- Need: a support that carries a 25 mm square payload rail beside and above a hull wall. Six a machine, 72 a year.
- Datum: on the wall's outer face, at the height of the rail's underside; x along the wall, y outward, z up.
- The rail's middle runs at y 11.5. One M5 screw comes down from it and needs a thread.
- The aluminium hull's top edge is at z -20.5. Its side is flat down to z -79.
- In one position a 22 mm push button and a 20 mm socket cap stand out of the wall at x -16 and 18, z -54.5. Fingers must reach them.
- In two others, one on each side of the hull, a motor's brush cap, 19 mm across, ends at y 25, z -61, at x -51 on the right wall and x 51 on the left. It unscrews toward the wall.
- In a fourth, a 30 mm wide vent hood sits below, at z -51.5.
- Load: 1,660 N down on the rail. Outdoor use.

One shape has to serve all six positions, including the one with controls under it. An inverted V does that: its legs splay by 25° and leave about 11 mm beside the button and the cap.

The load acts 11.5 mm from the wall, so the moment is 19 N m. Two 3 mm legs, counted as welded over 30 mm of height, see 19,100 / 900 = 21 MPa. Weld-softened 5052 yields at about 90 MPa.

The seat is 24 mm deep, which reaches the rail's outer edge. Each leg tapers to 7 mm at its foot. At full depth it would pass 1 mm from the brush cap; tapered, it leaves about 16 mm for unscrewing it.

A 6.4 mm hole takes an M5 clinch nut, since 3 mm sheet is too thin for a good thread. The stand is laser-cut, bent twice at 4 mm inside radius and tumbled.

The model, in build123d:

```python
"""Rail stand. An inverted V whose edge at y = 0 is welded to the wall."""

import math
from build123d import *

SHEET, SHEET_R = 3, 4
HULL_Y = 133.5  # outer face of a side wall
RAIL_Y = 145
CLINCH_HOLE = 6.4
STAND_SEAT, STAND_LEG, STAND_SPLAY = 36, 65, 25
STAND_W, STAND_FOOT_W, STAND_TAPER = 24, 7, 52


def polar(r, degrees):
    return r * math.cos(math.radians(degrees)), r * math.sin(math.radians(degrees))


def nearest(shapes, point):
    return min(shapes, key=lambda shape: (shape.center() - Vector(point)).length)


def across(y):
    """The plane at y whose own x and y are the stand's x and z; it faces -y."""
    return Plane.XZ.offset(-y)


def bent_section(line, t, r):
    """Section of a strip t thick whose middle follows line, bent with the inside radius r."""
    points = [Vector(p) for p in line]
    ways = [(b - a).normalized() for a, b in zip(points, points[1:])]
    corners = list(zip([ways[0], *ways], [*ways, ways[-1]]))
    mitres = [Vector(0, 0, 1).cross(a + b) * (t / 2 / (1 + a.dot(b))) for a, b in corners]
    with BuildSketch() as section:
        Polygon(*[p + m for p, m in zip(points, mitres)], *[p - m for p, m in zip(points, mitres)][::-1], align=None)
        for p, m, (a, b) in list(zip(points, mitres, corners))[1:-1]:
            turn = math.copysign(1, a.cross(b).Z)
            fillet(nearest(section.vertices(), p + m * turn), r)
            fillet(nearest(section.vertices(), p - m * turn), r + t)
    return section.sketch


def stand_line():
    """The middle of a rail stand as (x, z) from its seat."""
    down, out = polar(STAND_LEG, STAND_SPLAY)
    half = [(STAND_SEAT / 2, -SHEET / 2), (STAND_SEAT / 2 + out, -SHEET / 2 - down)]
    return [(-x, z) for x, z in half[::-1]] + half


foot_x, foot_z = stand_line()[-1]
down, out = polar(1, STAND_SPLAY)
with BuildPart() as stand:
    with BuildSketch(across(STAND_W)):
        add(bent_section(stand_line(), SHEET, SHEET_R))
    extrude(amount=STAND_W)
    for end in (-1, 1):
        up_the_leg = Vector(-end * out, 0, down)
        with BuildSketch(Plane((end * foot_x, 0, foot_z), x_dir=up_the_leg, z_dir=up_the_leg.cross(Vector(0, 1, 0)))):
            Polygon((0, STAND_FOOT_W), (STAND_TAPER, STAND_W), (0, STAND_W), align=None)
        extrude(amount=SHEET, both=True, mode=Mode.SUBTRACT)
    with Locations((0, RAIL_Y - HULL_Y, 0)):
        Hole(CLINCH_HOLE / 2)

result = stand.part
```
